- Holds the spring that straightens a prosthetic knee, and lets a fitter set its preload.
- Datum: a downward-facing shoulder in the knee, z 0, up positive, all on one axis; mm.
- Above the shoulder: an M22 × 1 tapped hole, 7 deep, open at its top.
- Below it: a tube with a 25.4 bore surrounds the piece.
- Spring: 16 outside, 49 long at its lowest setting, top end at z 13. It stands on a sliding seat 10 thick with an O-ring, made for a 17 bore.
- An M8 × 20 cap screw pushes the seat up by as much as 7.
- The spring's rod has a 16 head with a 0.5 lead-in below. It dips to z 2.3 as the knee bends, and may arrive 1.6 off centre.
- Force: up to 166 N.
- 400 a year.

The force is small: 166 N on the thinnest ring, at the thread's relief, is under 2 MPa. Room and guidance decide the shape. I turn it from 6061-T6 and anodise it.

The 7 mm hole takes 5 mm of thread above a 2 mm relief, and a 24.5 mm flange seats on the shoulder while still passing inside the tube. Below it the body is 21 mm outside and 17 mm inside, a 2 mm wall.

The seat rests on a floor at z -46, which puts the spring's top at 13. Under it 13 mm of metal carry the M8 thread. A 20 mm screw that starts level with the floor then has exactly 7 mm to go before its head seats, so nobody can overload the spring.

The mouth opens to 19 mm over 2 mm. With the rod head's lead-in it catches a head up to 2 mm off centre, more than the 1.6 asked. Two flats, 18 mm across at the lower end, take a spanner.

The model, in CadQuery:

```python
"""Spring housing. The knee's shoulder, z 0 in the brief, lies at z -100 here (TUBE_STOP); up is positive in both."""

import cadquery as cq

RELIEF = 0.8
TUBE_STOP = -100
SLOT_FLOOR = -93
HOUSING_THREAD, HOUSING_D, HOUSING_FLANGE, HOUSING_BORE, HOUSING_FLOOR, HOUSING_END = 22, 21, 24.5, 17, -146, -159  # M22 x 1
HOUSING_FLATS, FLATS_L = 18, 6
HOUSING_MOUTH = 19
MOUTH_L = 2
ADJUSTER_D = 8


def housing_section():
    r = HOUSING_THREAD / 2
    return [(ADJUSTER_D / 2, HOUSING_END), (HOUSING_D / 2 - 0.5, HOUSING_END), (HOUSING_D / 2, HOUSING_END + 0.5), (HOUSING_D / 2, TUBE_STOP - 2.5),
            (HOUSING_FLANGE / 2, TUBE_STOP - 2.5), (HOUSING_FLANGE / 2, TUBE_STOP), (r - RELIEF, TUBE_STOP), (r - RELIEF, TUBE_STOP + 2),
            (r, TUBE_STOP + 2),
            (r, SLOT_FLOOR - 0.7), (r - 0.7, SLOT_FLOOR), (HOUSING_MOUTH / 2, SLOT_FLOOR), (HOUSING_BORE / 2, SLOT_FLOOR - MOUTH_L),
            (HOUSING_BORE / 2, HOUSING_FLOOR), (ADJUSTER_D / 2, HOUSING_FLOOR)]


flats = (
    cq.Workplane("XY", origin=(0, 0, HOUSING_END))
    .rarray(1, HOUSING_FLATS / 2 + 15, 1, 2)
    .rect(30, 15 - HOUSING_FLATS / 2)
    .extrude(FLATS_L)
)

housing = (
    cq.Workplane("XZ")
    .polyline(housing_section())
    .close()
    .revolve(360, (0, 0), (0, 1))
    .cut(flats)
)

result = housing
```
